This part hangs a centrifuge's motor from four rubber buffers. Datum is the centre of the motor's upper face, with z up.

- **Motor:** 28 mm across, 38 mm long, hanging below the face. On the face are a central boss, 10 mm across and 2.6 mm high, and M2.5 threads 4.5 mm deep at x = ±8.
- **Buffers:** at x = ±31, y = ±13. Each has a neck 12.4 mm across and 1.2 mm high between wider lips, its middle at z = −7.5. They are fitted from the side, before the drive enters the case.
- **Room:** a rubber cover leaves a radius of 22 mm from z = −6 to +2. Case bosses 6.1 mm across stand at x = −28.5, y = ±27. The drive shifts by 1 mm.

Changing rotors loads the shaft with up to 30 N lengthwise. Expect condensation at 4 to 45 °C. Make 30,000 a year.

The motor's face lies 7.5 mm above the buffers' necks, so the plate becomes a bridge: a raised middle for the motor and a low wing on each side. One strip of 1.2 mm galvanised steel does this in a progressive die. It fills the buffers' grooves, and the zinc resists condensation.

- **Bridge:** 20 mm wide, with legs 30.6 mm apart inside, which clears the motor by 1.3 mm a side. Its corners stay within the cover.
- **Wings:** 44 mm wide, 2 mm from the case bosses at rest.
- **Buffer seats:** 12.4 mm holes, each open to the wing's end through a 10.5 mm slot. The soft neck squeezes through and cannot slip back by itself.
- **Strength:** each wing takes 15 N, 23 mm from the motor screw. Across the 2.8 mm screw hole that gives 15 × 23 / (17.2 × 1.2² / 6) = 84 MPa, about a third of the steel's 270 MPa tensile strength. The narrower stretch between the screws lies on the motor's face.

Bends have an inside radius of one thickness, and all holes stay clear of them.

The part in CadQuery (millimetres):

```python
"""Motor plate. A bridge that lifts the motor into its cover.
The origin is 61 mm below the centre of the motor's upper face."""

import cadquery as cq

WALL = 2.2
DISH_Z = 59
MOTOR_Z = 61
MOTOR_BOSS = 10
MOTOR_SCREW_X = 8
SHEET, BRIDGE_W, BRIDGE_X, WING_X, WING_W = 1.2, 20, 15.3, (21, 38), 44
BUFFERS = [(x, y) for x in (-31, 31) for y in (-13, 13)]
BUFFER_NECK = 12.4
BUFFER_SLOT = 10.5
BUFFER_TOP = 2.3
BUFFER_TRAVEL = 1
WING_Z = DISH_Z - WALL - BUFFER_TRAVEL - BUFFER_TOP - SHEET / 2


def outline(*corners):
    """A polygon; a third number rounds that corner."""
    s = cq.Sketch().polygon([c[:2] for c in (*corners, corners[0])])
    for x, y, radius in (c for c in corners if len(c) == 3):
        s = s.reset().vertices(cq.selectors.NearestToPointSelector((x, y, 0))).fillet(radius)
    return s.reset()


def both(corners):
    """The right half of an outline, completed by its mirror image."""
    return [*corners, *[(-x, *rest) for x, *rest in reversed(corners)]]


top, leg = MOTOR_Z + SHEET, BRIDGE_X + SHEET
right = [(WING_X[0], -BRIDGE_W / 2, 2), (WING_X[0], -WING_W / 2, 3), (WING_X[1], -WING_W / 2, 2)]
plan = (
    cq.Workplane("XY")
    .placeSketch(outline(*both(right + [(x, -y, r) for x, y, r in reversed(right)])))
    .extrude(top + 1)
)
for points, radius in (
    ([(0, 0)], MOTOR_BOSS / 2 + 0.05),
    ([(-MOTOR_SCREW_X, 0), (MOTOR_SCREW_X, 0)], 1.4),
    (BUFFERS, BUFFER_NECK / 2),
):
    plan = plan.cut(cq.Workplane("XY").pushPoints(points).circle(radius).extrude(top + 1))
plan = plan.cut(
    cq.Workplane("XY")
    .pushPoints([(x * 1.2, y) for x, y in BUFFERS])
    .rect(12, BUFFER_SLOT)
    .extrude(top + 1)
)

upper = both([(WING_X[1], WING_Z + SHEET), (leg, WING_Z + SHEET, SHEET), (leg, top, 2 * SHEET)])
lower = both([(WING_X[1], WING_Z), (BRIDGE_X, WING_Z, 2 * SHEET), (BRIDGE_X, MOTOR_Z, SHEET)])
result = (
    cq.Workplane("XZ")
    .placeSketch(outline(*upper, *reversed(lower)))
    .extrude(WING_W / 2, both=True)
    .intersect(plan)
)
```
